- 40 a year; holds the bearings of a sprocket shaft on the outside of a sealed hull.
- Datum: the hull wall's outer face and the shaft's axis, outward positive.
- Wall: 4 thick, bore 70. Behind it lies a 6 mm plate with a 70.5 bore, then a gearbox with four M8 threads on an 85 circle at 45°; the gearbox's own pilot ends 7.5 inside the datum.
- Bearings, 52 outside: -3 to 12 and 35 to 50.
- Lip seal, 52 × 7: 52 to 59.
- Four M8 × 30 screws hold the housing to the gearbox, each with a bonded seal, 13 × 1, under its head.
- Two 13 mm screw heads stand on the wall, 65 from the axis.
- A rotating 45 mm hub boss begins at 61. From 54 outward, the rotating sprocket leaves a 130 mm bore.
- Side load 1.3 kN at 80: 2.6 kN on the outer bearing, 1.3 kN back on the inner.
- Must keep out mud and water.

Two bearing seats and a spigot must share one axis, which makes this a turned part. 6061 bar is light and stiff enough, with at least 7 mm of wall round each seat.

The 69.92 spigot, 5 long, passes through the wall's bore and fixes the position. The 108 flange, 10 thick, seats directly on the wall, so the shaft's alignment does not depend on a gasket. It clears the two neighbouring screw heads by 4.5 mm. An O-ring, 98 × 2, lies in a groove 1.5 deep outside the bolt holes. It can't stop water that runs in along the screws; the bonded seals under their heads do that.

The seats are 51.98, a light press for the bearings. A 46 mm bore between them leaves a shoulder 23 long that both outer rings rest against. The outer seat runs on to take the lip seal. The body ends at 60, 1 mm short of the rotating hub.

CAD program (build123d, mm):

```python
"""Bearing housing."""

import math
from build123d import *

CLEAR = {3: 3.4, 4: 4.5, 5: 5.5, 6: 6.6, 8: 9, 10: 11}  # clearance holes
LEAD_IN = 0.5
BEARING_W = 15
HULL_OUT = 245
FOOT_GROOVE = (3, 1.5)
HOUSING_FLANGE_D, HOUSING_FLANGE_T, HOUSING_D, HOUSING_L, HOUSING_PILOT_L = 108, 10, 66, 60, 5
HOUSING_SEAT_D, HOUSING_BORE, PILOT_PLAY, DRIVE_BEARINGS = 51.98, 46, 0.08, (242, 280)
HOUSING_RING = (98, 2)  # O-ring in the flange: bore, cord; FOOT_GROOVE is its groove: width, depth
GEARBOX_PCD = 85
GEARBOX_PILOT_D = 70


def half_section(*points):
    """The (radius, z) outline of a turned piece."""
    with BuildSketch(Plane.XZ) as section:
        Polygon(*points, align=None)
    return section.sketch


def bolt_circle(diameter, count, start=0, centre=(0, 0)):
    angles = [math.radians(start + k * 360 / count) for k in range(count)]
    return [(centre[0] + diameter / 2 * math.cos(a), centre[1] + diameter / 2 * math.sin(a)) for a in angles]


GEARBOX_HOLES = bolt_circle(GEARBOX_PCD, 4, 45)


def ring_groove(size):
    """For an O-ring in a face: it is squeezed by 25% and fills 70%."""
    with BuildSketch() as groove:
        Circle((sum(size) + FOOT_GROOVE[0]) / 2)
        Circle((sum(size) - FOOT_GROOVE[0]) / 2, mode=Mode.SUBTRACT)
    return groove.sketch


seat, pilot, back, c = HOUSING_SEAT_D / 2, (GEARBOX_PILOT_D - PILOT_PLAY) / 2, -HOUSING_PILOT_L, LEAD_IN
inner, outer = DRIVE_BEARINGS[0] + BEARING_W - HULL_OUT, DRIVE_BEARINGS[1] - HULL_OUT
with BuildPart() as housing:
    revolve(half_section((seat + c, back), (pilot - c, back), (pilot, back + c), (pilot, 0),
                         (HOUSING_FLANGE_D / 2, 0), (HOUSING_FLANGE_D / 2, HOUSING_FLANGE_T), (HOUSING_D / 2, HOUSING_FLANGE_T),
                         (HOUSING_D / 2, HOUSING_L - c), (HOUSING_D / 2 - c, HOUSING_L), (seat + c, HOUSING_L), (seat, HOUSING_L - c),
                         (seat, outer), (HOUSING_BORE / 2, outer), (HOUSING_BORE / 2, inner), (seat, inner), (seat, back + c)), Axis.Z)
    with Locations(*GEARBOX_HOLES):
        Hole(CLEAR[8] / 2)
    extrude(ring_groove(HOUSING_RING), FOOT_GROOVE[1], mode=Mode.SUBTRACT)

result = housing.part
```
